Design the underside of a folding quadcopter arm. It closes the gearbox and carries one of the craft's feet. Datum: rotor axis, x away from the hinge, z up from the ground, mm.

The upper half meets it at z 8.5: pod radius 7.3, straight outer edge at y 7.3 back to x −27, then a bow of radius 75 to the hinge at (−50, −4), a knuckle of radius 5.4 between two shoulders of radius 8.6, at 116° and −18°, which stop the arm on the chassis; inner side scooped between x −40 and −13, round a half tube of radius 4.6 on the motor's axis (edge at y −4.6) and 0.9 deep beside it to y 3.3. It has 1.1 pilots at (−6.4, ±4.8) and (−30.5, −1.2), for 1.4 screws 9 and 4 long, and 1.3 holes at (−10.2, −5.3), (−37, 4.6).

Inside: motor 7 x 20 at z 8.5, front at x −7.6, on a foam pad at x −9.8; bush 1.5 x 3 x 1.5, top at z 5.2; over it a crown gear 11.85 across from z 5.55, its hub 0.2 above the bush. The 5.7 hinge pin ends at z 4, with flats 1.45 and 1.9 from its axis, facing 64° and 244°, and a 1.1 pilot. The foot's socket is 5.7 wide, 2 deep.

Tip load 10 N. 400,000 yearly.

The cover must match the upper half's outline, so it repeats that shape downward to z 3 in moulded ABS, with 1 mm walls and 2 degrees of draft outside, 1 degree on the knuckle.

Two pegs of 1.0 mm line the halves up before the screws pull them shut. The two pod screws start at the bottom face and run up bosses. The middle screw is only 4 mm long, so its head sits in a deep well, under a 1.2 mm web.

The lower bush is pressed into six flats in a boss on the floor. A push on the propeller ends there.

At the hinge, a bar across the knuckle has an opening with two unequal flats, 0.05 mm clear of the pin's. The pin fits only one way round, and the arm turns with it. A screw through the 1 mm floor draws the pin down.

Its head lies inside a 6 mm boss below the floor. The foot stretches over that boss by 0.3 mm and hides the screw.

CAD program (build123d, mm):

```python
"""Arm cover B."""

import functools
import math
from build123d import *

WALL, DRAFT, RIB_DRAFT = 1.0, 1.0, 0.6
CLEAR_D = 1.5
BOSS_D = 3.2
WELL_D = 3.2
PEG_D, PEG_PLAY, LEAD_IN = 1.3, 0.2, 0.3
KNUCKLE, KNUCKLE_R, SKEW = (-50, -4), 5.3, 4
ARM_MID, ARM_HALF, ARM_EDGE, ARM_DRAFT = 8.5, 5.5, 2.2, 2
ARM_BOTTOM, ARM_TOP = ARM_MID - ARM_HALF, ARM_MID + ARM_HALF
POD_R, BOW_START, BOW_R = 7.3, -27, 75
SHOULDER_R, STOP_ANGLE, FOLD = 8.6, 112, 90
SCOOP_FROM, SCOOP_TO, SCOOP_Y, SCOOP_R = -40, -13, 3.3, 4
ARM_SLOTS, ARM_SLOT_W = [(-28.3, 2.6), (-22.8, 4.6)], 1.0  # middle, length
POD_SCREWS, MID_SCREW, ARM_PEGS = [(-6.4, 4.8), (-6.4, -4.8)], (-30.5, -1.2), [(-10.2, -5.3), (-37, 4.6)]
FOOT_BOSS_D = 6
PIN_D = 5.7
PIN_END = 4
PIN_PLAY = 0.05
SOCKET_TOP = 24
PIN_FLATS, PIN_FLAT_H = (1.45, -1.9), 3
GROOVE_ANGLE = 60
MOTOR_D = 7
MOTOR_L = 20
MOTOR_NOSE_D = 2.5
MOTOR_FACE = -7.6
MOTOR_PLAY, CRUSH, PIP_D, PIP_X, PIP_ANGLES = 0.1, 0.03, 1, (-26.05, -19), (50, 140)  # the can crushes the pips, so the halves always shut
TUBE_R = MOTOR_D / 2 + MOTOR_PLAY + WALL  # the arm's two halves cradle the motor
LOWER_BUSH = (1.5, 3, 1.5)
BUSH_GRIP = 0.07
BUSH_LIP = 0.3
LOWER_BUSH_Z = 3.7


def tan(degrees):
    return math.tan(math.radians(degrees))


def polar(radius, degrees, centre=(0, 0)):
    return centre[0] + radius * math.cos(math.radians(degrees)), centre[1] + radius * math.sin(math.radians(degrees))


def level(z):
    return Plane.XY.offset(z)


def post(d, root, tip, draft=DRAFT):
    """An upright boss or core pin: d across at its tip, and wider by the draft at its root."""
    way, high = math.copysign(1, tip - root), abs(tip - root)
    place = Plane((0, 0, root), x_dir=(1, 0, 0), z_dir=(0, 0, way))
    return Solid.make_cone(d / 2 + high * tan(draft), d / 2, high, place) if draft else Solid.make_cylinder(d / 2, high, place)


def lead_in(d, face, way):
    """The chamfer at the mouth of a bore that runs from that face up (way 1) or down (way -1)."""
    return post(d - 0.1, face, face + way * (LEAD_IN + 0.05), 45)


def rib(x0, x1, y0, y1, root, tip, draft=0.0):
    """An upright block, x0 to x1 by y0 to y1 at its tip, and wider by the draft at its root."""
    def ring(z, more):
        a, b, c, d = min(x0, x1) - more, max(x0, x1) + more, min(y0, y1) - more, max(y0, y1) + more
        return Wire.make_polygon([(a, c, z), (b, c, z), (b, d, z), (a, d, z)])
    if not draft:
        return Solid.extrude(Face(ring(root, 0)), (0, 0, tip - root))
    return Solid.make_loft([ring(root, abs(tip - root) * tan(draft)), ring(tip, 0)], ruled=True)


def arm_plan(inset=0.0):
    """The arm's bow, from the pod to the two shoulders beside the knuckle."""
    aside, radius = math.degrees(inset / (SHOULDER_R - inset)), POD_R - inset
    heel = polar(SHOULDER_R - 1.3 * inset, STOP_ANGLE + SKEW - aside, KNUCKLE)
    toe = polar(SHOULDER_R, FOLD - STOP_ANGLE + SKEW, KNUCKLE)
    bow = polar(BOW_R - inset, 102, (BOW_START, POD_R - BOW_R))
    with BuildSketch() as sketch:
        with BuildLine():
            pod = CenterArc((0, 0), radius, -93, 183)
            Line(pod @ 1, (BOW_START, radius))
            back = TangentArc((BOW_START, radius), bow, tangent=(-1, 0))
            TangentArc(bow, heel, tangent=back % 1)
            flank = (SCOOP_FROM + 2, (pod @ 0).Y + ((pod @ 0).X - SCOOP_FROM - 2) * tan(3))
            Polyline(heel, polar(inset, STOP_ANGLE + SKEW - 90, KNUCKLE), *([] if inset else [toe]), flank, pod @ 0)
        make_face()
    return sketch.sketch


@functools.cache
def scoop(more=0.0):
    """The hollow in the arm's inner side, which leaves half a tube round the motor, and an air way beside it."""
    with BuildPart() as cut:
        with BuildSketch(level(ARM_MID - 1)):
            with Locations(((SCOOP_FROM + SCOOP_TO) / 2, SCOOP_Y - 10)):
                RectangleRounded(SCOOP_TO - SCOOP_FROM + 2 * more, 20 + 2 * more, SCOOP_R + more)
        extrude(amount=ARM_HALF + 2, taper=-ARM_DRAFT)
        with BuildSketch(Plane.YZ.offset(SCOOP_FROM - 5)):
            with Locations((0, ARM_MID)):
                Circle(TUBE_R - more)
                Rectangle(POD_R, 2 * (TUBE_R - more), align=(Align.MIN, Align.CENTER))
        extrude(amount=-SCOOP_FROM, mode=Mode.SUBTRACT)
    return cut.part


@functools.cache
def arm_skin(inset=0.0, knuckle_top=ARM_TOP):
    """The upper half of an arm as a solid, or what lies so far inside it."""
    with BuildPart() as knuckle:
        with Locations(KNUCKLE):
            add(post(2 * (KNUCKLE_R - inset), ARM_MID, knuckle_top - inset))
        fillet(knuckle.edges().group_by(Axis.Z)[-1], 0.4)
    with BuildPart() as arm:
        extrude(arm_plan(inset).moved(Location((0, 0, ARM_MID))), ARM_HALF - inset, dir=(0, 0, 1), taper=ARM_DRAFT)
        fillet([e for e in arm.faces().sort_by(Axis.Z)[-1].edges() if e.length > SHOULDER_R + 1], ARM_EDGE - inset)
        add(scoop(inset), mode=Mode.SUBTRACT)
        add(knuckle.part)
    return arm.part


def pin_shank(more=0.0):
    """The hinge pin under its flange, grown by more; two unequal flats at its end key it to the arm's cover."""
    with BuildPart() as shank:
        add(post(PIN_D + 2 * more, SOCKET_TOP, PIN_END, RIB_DRAFT))
        for flat in PIN_FLATS:
            way = math.copysign(1, flat)
            add(rib(flat + way * more, way * PIN_D, -PIN_D, PIN_D, PIN_END - 1, PIN_END + PIN_FLAT_H, RIB_DRAFT).moved(Location((0, 0, 0), GROOVE_ANGLE)), mode=Mode.SUBTRACT)
    return shank.part


def bush_seat(bush, mouth, way):
    """From its mouth up (way 1) or down (way -1). Six flats grip the bush and give into the corners between them; the crown gear keeps it on its shoulder."""
    _, outside, length = bush
    with BuildPart() as seat:
        with BuildSketch(level(mouth)):
            RegularPolygon((outside - BUSH_GRIP) / 2, 6, major_radius=False)
        extrude(amount=way * length)
        add(lead_in(outside, mouth, way))
        add(post(outside - 2 * BUSH_LIP, mouth, mouth + way * (length + 2 * WALL), 0))  # the shaft touches only its bushes
    return seat.part


def arm_half(knuckle_top, *more_inside):
    """What both halves share, drawn as the upper one."""
    with BuildPart() as fittings:
        add(rib(MOTOR_FACE + 0.05, MOTOR_FACE + 1.1, POD_SCREWS[1][1], POD_SCREWS[0][1], ARM_TOP, ARM_MID, RIB_DRAFT))
        with Locations(*POD_SCREWS):
            add(post(BOSS_D + 0.2, ARM_TOP, ARM_MID, RIB_DRAFT))
        with Locations(*ARM_PEGS):
            add(post(BOSS_D, ARM_TOP, ARM_MID, RIB_DRAFT))
        with Locations(MID_SCREW):
            add(post(WELL_D + 1.8, ARM_TOP, ARM_MID, RIB_DRAFT))
        with Locations((MOTOR_FACE - MOTOR_L - PIP_D / 2 - 0.2, MID_SCREW[1])):  # a tapering crush rib takes up the can's length
            add(post(PIP_D, ARM_TOP, ARM_MID, 4))
        for x in PIP_X:  # each pair of pips: one in the tube, one on a rib beside it
            cradle = Solid.make_cylinder(TUBE_R - WALL, 2 * WALL, Plane((x - WALL, 0, ARM_MID), z_dir=(1, 0, 0)))
            add(rib(x - PIP_D / 2 - 0.05, x + PIP_D / 2 + 0.05, WALL, SCOOP_Y + 0.8, ARM_TOP, ARM_MID + 1.9, RIB_DRAFT) - cradle)
            for y, z in (polar(MOTOR_D / 2 - CRUSH + PIP_D / 2, angle, (0, ARM_MID)) for angle in PIP_ANGLES):
                add(Solid.make_cylinder(PIP_D / 2, PIP_D, Plane((x - PIP_D / 2, y, z), z_dir=(1, 0, 0))))
    with BuildPart() as half:
        add(arm_skin(0, knuckle_top))
        add(arm_skin(WALL).cut(*fittings.solids(), *more_inside), mode=Mode.SUBTRACT)
        with BuildSketch(Plane.YZ.offset(MOTOR_FACE - 0.2)):
            with Locations((0, ARM_MID)):
                Circle(MOTOR_NOSE_D / 2 + 0.05)
        extrude(amount=1.5, mode=Mode.SUBTRACT)
        # cooling slots along the edge of the scoop
        with BuildSketch(level(ARM_MID + 1)):
            for x, length in ARM_SLOTS:
                with Locations((x, SCOOP_Y - 0.1 - ARM_SLOT_W / 2)):
                    SlotOverall(length, ARM_SLOT_W)
            SlotArc(Edge.make_circle(SCOOP_R - 0.1 - ARM_SLOT_W / 2, Plane((SCOOP_TO - SCOOP_R, SCOOP_Y - SCOOP_R, 0)), 20, 100), ARM_SLOT_W)
        extrude(amount=ARM_HALF, mode=Mode.SUBTRACT)
    return half.part


def cover_wells(more=0.0):
    return [post(WELL_D - 0.1 + 2 * more, 0, ARM_MID - WALL - 0.2 + more, RIB_DRAFT).moved(Location(MID_SCREW)), post(WELL_D + 2 * more, 0, PIN_END - WALL + more, RIB_DRAFT).moved(Location(KNUCKLE))]


@functools.cache
def make_arm_cover_b():
    """Lower half of the rear left and front right arms."""
    flip, bush_top, socket_top = lambda z: 2 * ARM_MID - z, LOWER_BUSH_Z + LOWER_BUSH[2], PIN_END + PIN_FLAT_H - 0.2
    with BuildPart() as socket:  # a bar across the knuckle, which the pin's flats enter
        add(post(2 * KNUCKLE_R - 1, ARM_TOP, flip(socket_top), 0))
        add(rib(PIN_FLATS[1] - WALL - PIN_PLAY, PIN_FLATS[0] + WALL + PIN_PLAY, -PIN_D, PIN_D, ARM_TOP, flip(socket_top), RIB_DRAFT).moved(Location((0, 0, 0), SKEW + GROOVE_ANGLE)), mode=Mode.INTERSECT)
    with BuildPart() as cover:
        add(arm_half(ARM_TOP, socket.part.moved(Location(KNUCKLE)), post(LOWER_BUSH[1] + 2 * WALL, ARM_TOP, flip(bush_top))).mirror(level(ARM_MID)))
        with Locations(KNUCKLE):
            add(post(FOOT_BOSS_D, ARM_BOTTOM, WALL, 0))
        with Locations(*POD_SCREWS):
            add(post(BOSS_D - 0.3, ARM_BOTTOM + 2, ARM_BOTTOM))
        with Locations(*ARM_PEGS):
            add(post(PEG_D - PEG_PLAY - 0.1, ARM_MID, ARM_MID + 1.5, 2))
        add(bush_seat(LOWER_BUSH, bush_top, -1), mode=Mode.SUBTRACT)
        add(pin_shank(PIN_PLAY).moved(Location(KNUCKLE, SKEW)), mode=Mode.SUBTRACT)
        add(cover_wells(), mode=Mode.SUBTRACT)
        with Locations(*POD_SCREWS, MID_SCREW, KNUCKLE):
            add(post(CLEAR_D, ARM_MID, 0, 0), mode=Mode.SUBTRACT)
    return cover.part


def ring(bore, outside, length):
    with BuildPart() as part:
        with BuildSketch():
            Circle(outside / 2)
            Circle(bore / 2, mode=Mode.SUBTRACT)
        extrude(amount=length)
    return part.part


result = make_arm_cover_b()
```
